- Carries a drilling head along its feed beam.
- Datum: the middle; x rearward, y to the right.
- Below: guide bars 670 × 40 mm at y ±202, bolted with M16 at x ±120, ±180, ±240, ±300. Bronze strips at y ±164.5 take M6 screws at x 0 and ±240.
- Above: the head's foot, with M20 bolts at x −220, −50, 90, y ±135, and 16 mm dowels at x −140, y ±135. Six M20 cap screws enter the foot from below at (−155, ±38), (−13, ±48), (43, ±48); their heads are 30 mm across and hang 14 mm below the foot.
- A valve takes M8 at x 160, y 98 and 162.
- A flushing swivel with a 50 mm stem parks at (255, 268).
- Pull 105 kN. The head must lift off without disturbing the guides.
- 60 a year.

The head's foot sits flat on this plate, but cap-screw heads stick out of its underside. Six 34 mm holes let them sink in. The head then lifts off with its foot once the six M20 bolts are out, and the guides stay set.

Those bolts thread straight into the plate, so it is 25 mm thick: 1.25 diameters of thread. Clamped with about 170 kN each, they hold 6 × 170 × 0.15 = 153 kN by friction, more than the 105 kN pull. The dowels only locate.

The outline is 670 × 444 mm, the guide bars' length and the width over them. One tab, 104 mm wide, reaches out to y 320 for the swivel's 50.5 mm hole. An M10 screw from its edge keeps the stem in.

Flat S355 is laser-cut, then drilled, reamed and tapped.

The part in CadQuery (millimetres):

```python
"""Carriage plate."""

import cadquery as cq


def both(size, middle=0):
    return middle - size, middle + size


def grid(xs, ys):
    return [(x, y) for x in xs for y in ys]


def row(first, pitch, count):
    return [first + k * pitch for k in range(count)]


HEAVY = 25
CLEAR = {3: 3.4, 4: 4.5, 6: 6.6, 8: 9, 10: 11, 12: 13.5, 16: 17.5, 20: 22}  # ISO 273
END_PLAY = 0.5
STEM_D = 50
KEEPER_L = 670
KEEPER_B = 40
KEEPER_Y = 202
STRIP_Y = 164.5
KEEPER_BOLTS = row(-300, 60, 4) + row(120, 60, 4)
STRIP_SCREWS = row(-240, 240, 3)
SLIDE_HALF = KEEPER_Y + KEEPER_B / 2
CARRIAGE_U = -350
SWIVEL_AT = (-95, 268)
FRONT_LEG_BOLTS, REAR_LEG_BOLTS = grid([-505], both(38)), grid(both(28, -335), both(48))
LEG_BOLT_SEAT = (34, 6)  # counterbores under the head's foot
CHUCK_VALVE_AT = (-190, 130)
CHUCK_VALVE_SCREWS = grid([0], both(32))
FOOT_BOLTS = grid((-570, -400, -260), both(135))
FOOT_DOWELS = grid([-490], both(135))


def shifted(points, by):
    return [(x + by[0], y + by[1]) for x, y in points]


u, y = SWIVEL_AT[0] - CARRIAGE_U, SWIVEL_AT[1]
lug = (
    cq.Workplane("XY")
    .box(2 * 52, y + 52, HEAVY)
    .edges("|Z")
    .fillet(20)
    .translate((u, (y + 52) / 2, 0))
)
cross_bore = cq.Workplane("XZ", origin=(u, y + 52, 0)).circle(10 / 2).extrude(40)

p = (
    cq.Workplane("XY", origin=(0, 0, HEAVY / 2))
    .rect(KEEPER_L, 2 * SLIDE_HALF)
    .extrude(-HEAVY)
    .edges("|Z")
    .fillet(3)
    .union(lug)
    .pushPoints([(u, y)])
    .hole(STEM_D + END_PLAY)
    .cut(cross_bore)
    .pushPoints(grid(KEEPER_BOLTS, both(KEEPER_Y)))
    .hole(CLEAR[16])
    .pushPoints(grid(STRIP_SCREWS, both(STRIP_Y)))
    .hole(6)
)
for d, points in (
    (LEG_BOLT_SEAT[0], FRONT_LEG_BOLTS + REAR_LEG_BOLTS),
    (20, FOOT_BOLTS),
    (16, FOOT_DOWELS),
    (8, shifted(CHUCK_VALVE_SCREWS, CHUCK_VALVE_AT)),
):
    p = p.pushPoints(shifted(points, (-CARRIAGE_U, 0))).hole(d)

result = p
```
